- Partition behind the front grille of a benchtop cooler. It holds the condenser and fan, carries the controls above them, and makes the incoming air go through the condenser.
- Origin: middle of the cabinet's front edge, on the bench; x right, y back, z up, in mm. Front face at y = 22.
- Base: top z = 21.5; M4 from below at (±30, 10).
- Side panels: inner faces x = ±109; their tabs lie on the front face, M4 at x = ±70, z = 31 and 340.
- Condenser, behind: core 154 × 208 centred at z = 142; M4 at x = ±50, z = 29 and 255. With fan and shroud about 1.8 kg.
- Grille magnets, in front: M4 at x = ±45, z = 340; 12 N each.
- Fascia: its flange rests at z = 355.5; M4 at (±35, 31).
- Power board: 140 × 60, centred at (0, 68), above the fascia's flange level; its M3 holes at (±66, 42 and 94).
- Cable tie mount: pushed into a 4.8 mm hole at (-75, 80), beside the power board.
- Protective earth: four M4 × 10 weld studs on the rear face, at (x, z) = (95, 290), (97, 330), (-95, 305) and (-95, 321), for the wires to the rear panel, fascia, compressor and base. A fifth, at (-7, 303), holds the filter drier's clip.
- 1,000 a year.

One folded sheet can do all three jobs: wall, foot and shelf. The loads are small, as the condenser and fan weigh 1.8 × 9.81 = 18 N over four studs, so 1 mm DC01 is enough. It is laser cut, bent and powder coated. The five weld studs, which the program does not draw, go on the bare sheet first and are masked from the powder, as paint would insulate the earth terminals.

The air window is 154 × 208 mm, the same as the core. The sheet round it therefore blocks air that would otherwise pass beside the fins. It runs out to x = ±105, 4 mm short of the side panels.

The foot folds forward, because the condenser takes the space behind. It is 120 mm wide and lies flat on the base over the two screws.

At the top the sheet folds back into a shelf that ends at y = 100, just past the power board's rear edge at y = 98. The fascia's flange lies on the front of the same shelf, so fascia and board are located from one surface. The shelf also has a 4.8 mm hole for a cable tie mount.

The part in CadQuery (millimetres):

```python
"""Bulkhead."""

import cadquery as cq

FLOOR = 20
SKIN = 1
SHEET = 1.5
SEAM_X = 80
SEAM = 1
BASE_TOP = FLOOR + SHEET
FASCIA_LOW = 355.5
BULKHEAD_Y = 22
BULKHEAD_X = 105
SHELF_Y = 100
TAB_X = 70
TAB_Z = (31, 340)
GRILLE_T = 2
M4_CLEAR = 4.5
CLINCH_HOLE = 5.4
STANDOFF_HOLE = 4.2
POWER_HOLES = [(x, y) for x in (-66, 66) for y in (-26, 26)]
POWER_AT = (0, 68)
CORE_AT, TUBES, TUBE_PITCH, FLAT_TUBE = (0, 39, 142), 20, 10, (20, 2)
FIN_PITCH = 1.1
FIN_WALLS = 141
FIN_H = TUBE_PITCH - FLAT_TUBE[1]
CORE_X, CORE_Z = (FIN_WALLS - 1) * FIN_PITCH / 2, (TUBES * TUBE_PITCH + FIN_H) / 2
CORE_STUD, CORE_FLANGE = (50, 9), (60, 15)
SIDE_FIXINGS = [(s * TAB_X, z) for s in (1, -1) for z in TAB_Z]
BASE_FIXINGS = [(x, 10) for x in (-30, 30)]
FASCIA_FIXINGS = [(x, 31) for x in (-35, 35)]
CORE_STUDS = [(s * CORE_STUD[0], CORE_AT[2] + up * (CORE_Z + CORE_STUD[1])) for s in (-1, 1) for up in (-1, 1)]
MAGNETS = [(x, TAB_Z[1]) for x in (-45, 45)]
MOUNT_HOLE = 4.8
SHELF_POST = (-75, 80)


def holes(plane, origin, points, d, reach=5):
    """Round cutters through the wall at each point of a plane."""
    return cq.Workplane(plane, origin=origin).pushPoints(points).circle(d / 2).extrude(reach, both=True)


h = SKIN / 2
bend = 1.5 * SKIN
y, low, high = BULKHEAD_Y + h, BASE_TOP + h, FASCIA_LOW - h

wall = cq.Workplane("XY", origin=(0, y, (low + high) / 2)).box(2 * BULKHEAD_X, SKIN, high - low - 3 * SKIN)

base_flange = (
    cq.Workplane("YZ")
    .moveTo(GRILLE_T + SEAM, low - h)
    .lineTo(y - bend, low - h)
    .tangentArcPoint((y + h, low + bend), relative=False)
    .lineTo(y + h, CORE_AT[2])
    .lineTo(y - h, CORE_AT[2])
    .lineTo(y - h, low + bend)
    .tangentArcPoint((y - bend, low + h), relative=False)
    .lineTo(GRILLE_T + SEAM, low + h)
    .close()
    .extrude(CORE_FLANGE[0], both=True)
)

shelf = (
    cq.Workplane("YZ")
    .moveTo(y - h, CORE_AT[2])
    .lineTo(y - h, high - bend)
    .tangentArcPoint((y + bend, high + h), relative=False)
    .lineTo(SHELF_Y, high + h)
    .lineTo(SHELF_Y, high - h)
    .lineTo(y + bend, high - h)
    .tangentArcPoint((y + h, high - bend), relative=False)
    .lineTo(y + h, CORE_AT[2])
    .close()
    .extrude(SEAM_X, both=True)
)

# air window
window = cq.Workplane("XY", origin=(0, y, CORE_AT[2])).box(2 * CORE_X, 2 * SKIN, 2 * CORE_Z)

power_spots = [(POWER_AT[0] + px, POWER_AT[1] + py) for px, py in POWER_HOLES]

result = (
    wall.union(base_flange)
    .union(shelf)
    .cut(window)
    .cut(holes("XZ", (0, y, 0), CORE_STUDS, 4))
    .cut(holes("XZ", (0, y, 0), MAGNETS, M4_CLEAR))
    .cut(holes("XY", (0, 0, high), power_spots, STANDOFF_HOLE))
    .cut(holes("XY", (0, 0, high), [SHELF_POST], MOUNT_HOLE))
    .cut(holes("XZ", (0, y, 0), SIDE_FIXINGS, CLINCH_HOLE))
    .cut(holes("XY", (0, 0, low), BASE_FIXINGS, CLINCH_HOLE))
    .cut(holes("XY", (0, 0, high), FASCIA_FIXINGS, CLINCH_HOLE))
)
```
